- Carries a servo motor's rotor and drives the customer's clamping hub.
- Datum: the mounting face; distances run rearward along the axis.
- Customer's hub: 35 mm, +0.01/0, plain, out to −79. Run-out 0.03.
- Front cover: 41 mm bore, from −2.7 to 4.5, and wider behind that.
- Front bearing: 40 mm bore, from 9 to 32, held both ways, with a 40 × 1.75 circlip in front.
- Rotor core: 45 mm bore, from 44 to 124, with a 14 × 9 × 70 key and a 4 mm ring at each end. Core and rings are shrunk on from behind.
- Rear bearing: 30 mm bore, from 131 to 147.
- Encoder hub: tapered bore, 1 in 10, 10.8 mm at 151 and narrowing to 162. An M4 screw reaches forward to 155.
- Loads: 2,058 N across the tip, 980 N along, 71.6 N m, 4,000 rpm. The rotor's gap is 0.75 mm.
- 10,000 a year.

Everything slides on from the two ends, so the shaft is thickest at a 50 mm collar, from 32 to 40 mm, and steps down both ways. The collar stops the front bearing on one side and the rotor's first ring on the other.

The side load bends the 35 mm step with 2,058 × 76 = 156 N m, or 37 MPa. The circlip's 37.5 mm groove sees 35 MPa, before notch effects. The load stands still while the shaft turns, so this stress reverses at every turn and fatigue decides, not yield. With a notch factor of 3 the groove sees 3 × 35 = 105 MPa; C45 bears about 250 MPa in rotating bending, so an alloy steel would bring nothing. Between the bearings the shaft bends by about 0.005 mm, little against the 0.75 mm gap.

The core seat is 45.08 mm, for a shrink fit. The closed keyway is 5.5 mm deep; at peak torque its key presses on the core with about 16 MPa.

It is turned from bar. The journals and the encoder's taper are ground between centres, which keeps them true to each other. The tail ends at 161 mm, 1 mm short of the hub's bore, so the M4 screw can draw the hub tight.

The model, in OpenSCAD:

```openscad
// Shaft.

$fn = 96;
eps = 0.01;

PILOT_H = 3;
OUTPUT_D = 35;
OUTPUT_L = 79;
LEAD_IN = 0.5;
PITCH = 0.7;  // M4
COVER_SEAT_X = 9;
FRONT_BEARING = [40, 90, 23];  // 6308
FRONT_BEARING_X = COVER_SEAT_X;
COLLAR_X = FRONT_BEARING_X + FRONT_BEARING[2];
CLIP_GROOVE_D = 37.5;
CLIP_GROOVE_W = 1.85;
STACK = 80;
STACK_X = 44;
CORE_BORE = 45;
CORE_TIGHT = 0.08;
BALANCE_T = 4;
KEY_W = 14;
KEY_H = 9;
KEY_L = 70;
KEY_DEEP = 5.5;
COLLAR_D = 50;
REAR_SHOULDER_D = 37;
NECK_D = 16;
JOURNAL_TIGHT = 0.01;
NOSE_D = 11;
NOSE_TAPER = 10;  // 1 in 10, for the encoder
CORE_SEAT_END_X = 129;
NOSE_X = 149;
SHAFT_END_X = 161;
NOSE_THREAD = 9;
// DIN 332 A at the tip; the hub screw's hole has the same 60 degree mouth
CENTRE_D = 2.5;
CENTRE_DEEP = 6;
CENTRE_MOUTH = 5.3;
REAR_BEARING = [30, 62, 16];  // 6206
REAR_BEARING_X = 131;
WAVE_X = REAR_BEARING_X + REAR_BEARING[2];
OUTPUT_FILLET = 1;

function lean(height, draft) = height * tan(draft);

// The radius of the shaft's nose, and of the hub's bore on it.
function taper(x) = (NOSE_D - (x - NOSE_X) / NOSE_TAPER) / 2;

// A blind thread along -z, with the tap drill's run-on and point.
module tapped_hole(size, pitch, thread) {
    core = (size - pitch) / 2;
    deep = thread + 2 * pitch;
    rotate_extrude()
        polygon([
            [0, eps], [size / 2, eps], [size / 2, -thread], [core, -thread],
            [core, -deep], [0, -deep - lean(core, 20)]
        ]);
}

// From the tip to the encoder's end.
function shaft_outline() =
    let (
        out = OUTPUT_D / 2,
        front = (FRONT_BEARING[0] + JOURNAL_TIGHT) / 2,
        collar = COLLAR_D / 2,
        core = (CORE_BORE + CORE_TIGHT) / 2,
        rear = (REAR_BEARING[0] + JOURNAL_TIGHT) / 2,
        c = LEAD_IN,
        r = OUTPUT_FILLET,
        stop = STACK_X - BALANCE_T,
        groove = FRONT_BEARING_X - CLIP_GROOVE_W,
        journal_end = WAVE_X + c
    ) [
        [out - 1, -OUTPUT_L], [out, 1 - OUTPUT_L],
        for (a = [180:-5:90]) [out + r + r * cos(a), -PILOT_H - r + r * sin(a)],
        [front - 1, -PILOT_H], [front, 1 - PILOT_H],
        [front, groove], [CLIP_GROOVE_D / 2, groove],
        [CLIP_GROOVE_D / 2, FRONT_BEARING_X], [front, FRONT_BEARING_X], [front, COLLAR_X],
        [collar - c, COLLAR_X], [collar, COLLAR_X + c], [collar, stop],
        [core, stop], [core, CORE_SEAT_END_X - 1], [core - c, CORE_SEAT_END_X],
        [REAR_SHOULDER_D / 2, CORE_SEAT_END_X], [REAR_SHOULDER_D / 2, REAR_BEARING_X],
        [rear, REAR_BEARING_X], [rear, journal_end - c], [rear - c, journal_end],
        [NECK_D / 2, journal_end], [NECK_D / 2, NOSE_X],
        [taper(NOSE_X), NOSE_X], [taper(SHAFT_END_X - c), SHAFT_END_X - c],
        [taper(SHAFT_END_X) - c, SHAFT_END_X]
    ];

module shaft() {
    tip = -OUTPUT_L;
    cone = lean((CENTRE_MOUTH - CENTRE_D) / 2, 60);
    centre = [
        [0, tip + CENTRE_DEEP + lean(CENTRE_D / 2, 31)],
        [CENTRE_D / 2, tip + CENTRE_DEEP],
        [CENTRE_D / 2, tip + cone],
        [CENTRE_MOUTH / 2, tip]
    ];
    difference() {
        rotate_extrude()
            polygon(concat(centre, shaft_outline(), [[0, SHAFT_END_X]]));

        // the core's keyway
        translate([CORE_BORE / 2 - KEY_DEEP, 0, STACK_X + STACK / 2])
            rotate([90, 0, 90])
                linear_extrude(KEY_H)
                    hull()
                        for (side = [-1, 1])
                            translate([0, side * (KEY_L - KEY_W) / 2])
                                circle(d = KEY_W);

        translate([0, 0, SHAFT_END_X]) {
            tapped_hole(4, PITCH, NOSE_THREAD);
            translate([0, 0, -cone])
                cylinder(h = cone + eps, d1 = CENTRE_D, d2 = CENTRE_MOUTH + 2 * lean(eps, 30));
        }
    }
}

shaft();
```
